This cap hides the axle's end and its retainer in the wheel of a hand truck. It turns with the wheel; the axle and retainer stand still. All heights are from the floor of the recess that it sits in.

1. The recess is 29.4 mm across at its floor, and the wheel's face around it is at 7 mm.
2. Three lips, 3.8 mm wide, reach in to a radius of 14.1 mm. Their undersides are at 2.1 mm.
3. The 6 mm axle ends at 6 mm. The retainer, 15.3 mm across, reaches 4.5 mm.
4. Nothing may stand higher than 13 mm.
5. It goes on by thumb, at any angle, and stays on over paving and in rain. A pin through openings under the lips must be able to push it off.
6. We need 200,000 a year.

Three lips and a thumb push call for a snap fit, so the cap is a small polypropylene moulding that can flex. Its skirt is 28 mm across and about 1.3 mm thick.

A bead runs all the way round, so the cap needs no lining up. It stands 0.6 mm proud and catches 0.5 mm under each lip, with 0.1 mm of play in height. The side that enters first slopes over 1.5 mm to ease the cap in; the other side is square and holds.

The crown is a shallow dome, 1.3 mm thick, that rises from 7 mm at the rim to 8 mm in the middle. Its underside is at 6.7 mm there, so it turns 0.7 mm clear of the axle's end. The rim lies level with the wheel's face.

The mould parts on the bead, so no slide is needed.

CAD program (FreeCAD, mm):

```python
"""Hub cap. Z points out of the recess, whose floor is at z = -DISH: add 13 to z for the brief's heights."""

import math

import FreeCAD as App
import Part
from FreeCAD import Vector

DISH = 13
CAP_R, CAP_DOWN, CAP_DOME, BEAD, BEAD_TOP = 14, 6, 1, 0.6, 2 - DISH


def dome_middle(top, rim):
    """Middle point of the arc that leaves the axis level at top and ends at rim."""
    r, drop = rim.x, top.z - rim.z
    radius = (r**2 + drop**2) / (2 * drop)
    half = math.atan2(drop, r)
    return Vector(radius * math.sin(half), 0, top.z - radius * (1 - math.cos(half)))


skirt = [
    Vector(CAP_R - 1.4, 0, -CAP_DOWN - 1.1),
    Vector(CAP_R - 1.3, 0, -DISH),
    Vector(CAP_R, 0, -DISH),
    Vector(CAP_R + BEAD, 0, BEAD_TOP - 0.5),
    Vector(CAP_R + BEAD, 0, BEAD_TOP),
    Vector(CAP_R, 0, BEAD_TOP),
    Vector(CAP_R - 0.1, 0, -CAP_DOWN),
]
crown = (Vector(0, 0, CAP_DOME - CAP_DOWN - 1.3), Vector(0, 0, CAP_DOME - CAP_DOWN))

profile = Part.Wire(
    [Part.Arc(crown[0], dome_middle(crown[0], skirt[0]), skirt[0]).toShape()]
    + Part.makePolygon(skirt).Edges
    + [
        Part.Arc(skirt[-1], dome_middle(crown[1], skirt[-1]), crown[1]).toShape(),
        Part.LineSegment(crown[1], crown[0]).toShape(),
    ]
)
cap = Part.Face(profile).revolve(Vector(0, 0, 0), Vector(0, 0, 1), 360)

# round the outer rim of the dome
rim = [e for e in cap.Edges if len(e.Vertexes) == 1 and abs(e.Vertexes[0].Z + CAP_DOWN) < 1e-5]
cap = cap.makeFillet(0.8, rim)

result = cap
Part.show(result)
```
